Design the shaft that carries and turns one drive wheel of an indoor transport robot. Lengths count outward from the gearbox's face.

- Gearbox: hollow output, 14 H7, open from −20 to +10, with a keyway for a DIN 6885 key 5 x 5 x 20 centred at −4.
- Two 6204 bearings (bore 20) side by side from 26 to 54, in a housing that ends at 59. Their inner rings are over 28 mm across outside. The shaft enters from the wheel's side and must be held both ways by the bearings.
- Wheel: its web seats at 67, on a 25 mm bore, with four M6 screws on a 40 mm circle.
- Torque: 15 N m steady, 40 N m peak.
- Wheel load: 500 N at 50.
- Quantity: 600 a year.

One turned piece in C45 does it all: stub, bearing seat and wheel flange. The flange is 54 mm across and 7 mm thick, from 60 to 67, so it clears the housing by 1 mm. A 25 mm pilot 4 mm long centres the wheel, and four M6 threads hold it.

A 26 mm neck stands against the outer bearing's inner ring and stays inside that ring's 28 mm. A circlip groove at the inner end of the 20 mm seat holds the shaft the other way.

The 14 mm stub reaches to −18 and has the keyway milled 3 mm deep. That is the weakest section: taken as a plain 11 mm core, 40 N m gives 16 × 40,000 / (π × 11³) = 153 MPa in shear, at the peak only. The wheel's load falls 3 mm outside the outer bearing's centre, so it hardly bends the shaft. The piece is blackened.

The part in CadQuery (millimetres):

```python
"""Axle."""

import math
import cadquery as cq

LEAD_IN = 0.5  # chamfer on bores, spigots and shaft ends

ROCKER_T = 25
WHEEL_BEARING = (20, 47, 14)  # 6204
BEARING_AT = ROCKER_T + 1
BEARING_END = BEARING_AT + 2 * WHEEL_BEARING[2]
AXLE_CLIP = (19, 1.2, 1.3)
STUB_D, STUB_END, STUB_ROOT, AXLE_KEY, AXLE_KEY_AT = 14, -18, 21, (5, 20, 3), -4  # DIN 6885 key: width, length, depth in the shaft
AXLE_NECK, AXLE_FLANGE, AXLE_FLANGE_T, AXLE_PILOT, AXLE_PILOT_L = 26, 54, 7, 25, 4
WEB_AT = 67
WHEEL_HOLES = (40, 4, 45)  # pitch circle, count, start angle
CENTRE_D = 3
CENTRE_DEPTH = CENTRE_D / 2 / math.tan(math.radians(30))  # centre holes for the tailstock

seat, (groove, _, width), stub, pilot, back = WHEEL_BEARING[0] + 0.01, AXLE_CLIP, STUB_D - 0.02, AXLE_PILOT - 0.03, WEB_AT - AXLE_FLANGE_T  # the seat is k5
pilot_end = WEB_AT + AXLE_PILOT_L

axle = (
    cq.Workplane("XZ")
    .polyline([
        (0, STUB_END + CENTRE_DEPTH),
        (CENTRE_D / 2, STUB_END),
        (stub / 2 - LEAD_IN, STUB_END),
        (stub / 2, STUB_END + LEAD_IN),
        (stub / 2, STUB_ROOT),
        (seat / 2 - LEAD_IN, STUB_ROOT),
        (seat / 2, STUB_ROOT + LEAD_IN),
        (seat / 2, BEARING_AT - width),
        (groove / 2, BEARING_AT - width),
        (groove / 2, BEARING_AT),
        (seat / 2, BEARING_AT),
        (seat / 2, BEARING_END),
        (AXLE_NECK / 2, BEARING_END),
        (AXLE_NECK / 2, back),
        (AXLE_FLANGE / 2 - LEAD_IN, back),
        (AXLE_FLANGE / 2, back + LEAD_IN),
        (AXLE_FLANGE / 2, WEB_AT),
        (pilot / 2, WEB_AT),
        (pilot / 2, pilot_end - LEAD_IN),
        (pilot / 2 - LEAD_IN, pilot_end),
        (0, pilot_end),
    ])
    .close()
    .revolve(360, (0, 0, 0), (0, 1, 0))
)

# DIN 6885 keyway toward +x
key_width, key_length, key_depth = AXLE_KEY
keyway = (
    cq.Workplane("YZ", origin=(STUB_D / 2 - key_depth, 0, AXLE_KEY_AT))
    .slot2D(key_length, key_width, 90)
    .extrude(STUB_D)
)

pitch_circle, count, start = WHEEL_HOLES
wheel_holes = (
    cq.Workplane("XY", origin=(0, 0, back))
    .polarArray(pitch_circle / 2, start, 360, count)
    .circle(6 / 2)
    .extrude(AXLE_FLANGE_T)
)

result = axle.cut(keyway).cut(wheel_holes)
```
